Inside a camera lens, a brass ring 27.94 mm across and 17 mm in the bore works the iris, and this pin turns it from outside. It stands out radially and passes through windows in three walls, then through a 2.3 mm notch in an outer ring that spans radii 18.5 to 19.97 mm; a grip with a 20 mm bore radius closes the space above. The pin slides along that notch by 1.3 mm as the lens is focused. Ten blades drag with up to 0.5 N each at 10 mm radius. It has to go in from outside, through the windows, before the outer ring is slid over it, and come out again for repair. The count is 8,000 a year, and the surroundings are dark and dry, at -20 to +60 °C.

Since it goes in from outside and must come out again, it is a shouldered screw: an M1.6 stem in the brass ring and a plain 2.2 mm body. The body leaves 0.05 mm a side in the notch, about 0.3° of lost motion. It is 5.8 mm long and ends at a radius of 19.77 mm, 0.23 mm under the grip, with 1.27 mm of it in the notch.

The stem is 3.6 mm long and ends at a radius of 10.4 mm, well outside the ring's bore. A relief under the shoulder lets the body screw right down to the ring. That relief, 1.1 mm across, is the weakest section. The blades need 10 x 0.5 N x 10 mm = 50 N mm, or 2.6 N at the notch; at the relief's inner end, 6.2 mm further in, that gives 123 MPa in bending.

It is turned from free-cutting steel, tumbled and blackened. A 1 mm slot in the end takes a screwdriver.

The model, in CadQuery:

```python
"""Iris pin."""

import cadquery as cq

EDGE = 0.2  # edge break
M1_6 = 1.6
PITCH = {M1_6: 0.35}
PIN_D = 2.2
PIN_LENGTH = 5.8
PIN_THREAD = 3.6
DRIVER_SLOT, SCREW_RELIEF = (1, 0.6), 1  # slot and thread relief of the turned screw

# Shoulder at z = 0, with a relief under it
head = cq.Workplane("XY").circle(PIN_D / 2).extrude(PIN_LENGTH).edges("%CIRCLE").chamfer(EDGE)
relief = cq.Workplane("XY").circle(round(M1_6 - 1.4 * PITCH[M1_6], 1) / 2).extrude(-SCREW_RELIEF)
thread = (
    cq.Workplane("XY", origin=(0, 0, -PIN_THREAD))
    .circle(M1_6 / 2)
    .extrude(PIN_THREAD - SCREW_RELIEF)
    .faces("<Z")
    .edges()
    .chamfer(0.3)
)

w, depth = DRIVER_SLOT
driver_slot = cq.Workplane("XY", origin=(0, 0, PIN_LENGTH)).box(2 * PIN_D, w, 2 * depth)

pin = head.union(relief).union(thread).cut(driver_slot)

result = pin
```
